The head of our home robot turns on a hollow upright shaft in two 6805 bearings (25 x 37 x 7). Please design what holds those bearings in the neck plate.

Datum: the plate's top face, on the shaft's axis. The plate has a 42.5 mm hole and M3 nuts at x ±18.7, y ±18.7, screwed from above. The lower bearing's underside must be at -3.9 mm and the upper bearing's top at +22.1 mm. A loose 12 mm sleeve, 28.6 mm outside, sits between the inner rings. A clutch below squeezes rings and sleeve together with 210 N, and that force must not pass through the balls.

A cover leaves a 46 mm opening round you from 20 mm up, and the shaft's flange turns at 24 mm. Head and neck weigh 1.3 kg. Allow for a 10 N sideways push at the head's top, 263 mm above the plate. Annual need: 2,000.

With bearing centres 19 mm apart, the 10 N push loads the upper bearing with 10 x 263.5/19 = 139 N. A tube with a screwed flange carries that easily. I mould it in glass-filled nylon and bore the seats to 36.94 mm afterwards, because drafted seats would not hold the bearings true.

The clutch force is the delicate point. If both outer rings sat hard on shoulders, any error in the sleeve's length would load the balls. So the lower seat is 0.2 mm deeper than its bearing needs. That bearing is pressed home against the sleeve and stops short of its shoulder.

The tube is 42.3 mm outside at the plate, so the 42.5 mm hole centres it. From there it tapers slightly both ways for the mould, and stays inside the cover's 46 mm opening.

The flange is 47 mm square and 3.5 mm thick. That leaves 4.8 mm from each screw's centre to the edge.

CAD program (FreeCAD, mm):

```python
"""Yaw housing. z is the height over the robot's floor: the plate's top face, the brief's datum, is at NECK_TOP = 439.9."""

import math
import FreeCAD as App
import Part
from FreeCAD import Vector

PLATE = 1.9
CLEAR_M3 = 3.4
B6805 = (25, 37, 7)
PRESS = 0.06
UPRIGHT_TOP = 438
NECK_TOP = UPRIGHT_TOP + PLATE
YAW_HOUSING, YAW_HOUSING_FLANGE, YAW_HOUSING_SCREW = (436, 462), (47, 3.5), 26.5
YAW_SEAT_RELIEF = 0.2


def polar(r, degrees):
    return r * math.cos(math.radians(degrees)), r * math.sin(math.radians(degrees))


YAW_HOUSING_SCREWS = [polar(YAW_HOUSING_SCREW, a) for a in (45, 135, 225, 315)]


def rounded_square(side, radius, z):
    """The outline of a square with rounded corners, centred on the z axis."""
    edges = []
    reach = (side / 2 - radius) * math.sqrt(2)
    for a in (0, 90, 180, 270):
        centre, following = Vector(*polar(reach, a + 45), z), Vector(*polar(reach, a + 135), z)
        out = Vector(*polar(radius, a + 90), 0)
        edges.append(Part.makeCircle(radius, centre, Vector(0, 0, 1), a, a + 90))
        edges.append(Part.makeLine(centre + out, following + out))
    return Part.Wire(edges)


def bearing_tube(bearing, start, end, parting, waist, relief=0):
    """A tube with a bearing seat at each end and a shoulder between them, drafted both ways from its parting outside and its waist inside. The first seat is deeper by `relief`."""
    seat, width, slope = (bearing[1] - PRESS) / 2, bearing[2], math.tan(math.radians(0.6))
    points = [(seat + 0.4, start), (seat + 2.7 - slope * (parting - start), start), (seat + 2.7, parting), (seat + 2.7 - slope * (end - parting), end), (seat + 0.4, end),
              (seat, end - 0.4), (seat, end - width), (seat - 1.2, end - width), (seat - 1.35, waist), (seat - 1.2, start + width + relief), (seat, start + width + relief), (seat, start + 0.4)]
    profile = Part.makePolygon([Vector(r, 0, z) for r, z in points + points[:1]])
    return Part.Face(profile).revolve(Vector(0, 0, 0), Vector(0, 0, 1), 360)


side, thickness = YAW_HOUSING_FLANGE
draft = thickness * math.tan(math.radians(1))
flange = Part.makeLoft([rounded_square(side, 4, NECK_TOP), rounded_square(side - 2 * draft, 4 - draft, NECK_TOP + thickness)], True, True)
bore = Part.makeCylinder(B6805[1] / 2 + 1, thickness, Vector(0, 0, NECK_TOP))
screws = [Part.makeCone(CLEAR_M3 / 2, CLEAR_M3 / 2 + draft, thickness, Vector(x, y, NECK_TOP)) for x, y in YAW_HOUSING_SCREWS]
flange = flange.cut([bore] + screws)
tube = bearing_tube(B6805, *YAW_HOUSING, NECK_TOP, NECK_TOP + thickness, YAW_SEAT_RELIEF)

result = flange.fuse(tube).removeSplitter()
Part.show(result)
```
